A sheet of glass or a solar cell is drawn up by air against the edge of a round gripper, and this is what it lands on. Six of them share a flat annular seat that runs from a shoulder at 51.8 mm radius out to the rim at 62 mm, centred on the gripper's axis. The sheet must come to rest 2 mm below that seat. Six small, firm silicone spacers nearer the axis stop it at the same level and keep the air gap.

Smallest sheet: 120 mm across. It mustn't be scratched, or slide when the robot accelerates. Some spent air has to escape sideways between neighbours. A bad landing can put 100 N on just one of them. They wear, so the depot must be able to strip and replace them by hand. At 300 grippers a year we use 1,800, plus spares.

Silicone sponge is soft enough for glass and grips it. Closed cells keep dirt out, and about 30 Shore A gives a cushion. It is bought at 2 mm including its adhesive tape, which brings its face level with the spacers, and peels off when worn.

Each pad is a plain arc from 52 to 62 mm radius, so its inner edge follows the shoulder with 0.2 mm to spare. A centred 120 mm sheet overlaps it by 8 mm. The arc covers 46 of the 60 degrees available. The 14 degrees left make an opening 12.7 mm wide at the inner edge for the air.

One pad has about 455 mm² of face, but a centred 120 mm sheet covers only about 360 mm² of it, so a 100 N landing on it alone presses with 0.28 MPa. How well the sponge recovers from that needs a test.

A steel-rule die cuts the outline in one stroke and costs little at this quantity. The corners are rounded to 1.5 mm, so they are less likely to lift.

CAD program (FreeCAD, mm):

```python
"""Pad, about the gripper's axis: the sheet meets it at z = 0, and its taped side meets the seat at z = 2."""

import math
import FreeCAD as App
import Part
from FreeCAD import Vector

PAD_ARC = 46
PAD_T = 2
PAD_CORNER = 1.5
PAD_ID = 104
RING_OD = 124


def polar(r, angle):
    return Vector(r * math.cos(math.radians(angle)), r * math.sin(math.radians(angle)), 0)


def pad_outline():
    outer = [polar(RING_OD / 2, a) for a in (-PAD_ARC / 2, 0, PAD_ARC / 2)]
    inner = [polar(PAD_ID / 2, a) for a in (PAD_ARC / 2, 0, -PAD_ARC / 2)]
    outline = Part.Wire([
        Part.Arc(*outer).toShape(),
        Part.LineSegment(outer[-1], inner[0]).toShape(),
        Part.Arc(*inner).toShape(),
        Part.LineSegment(inner[-1], outer[0]).toShape(),
    ])
    return Part.Face(outline)


pad = pad_outline().extrude(Vector(0, 0, PAD_T))
corners = [e for e in pad.Edges if e.BoundBox.ZLength > PAD_T / 2]
pad = pad.makeFillet(PAD_CORNER, corners)

result = pad
Part.show(result)
```
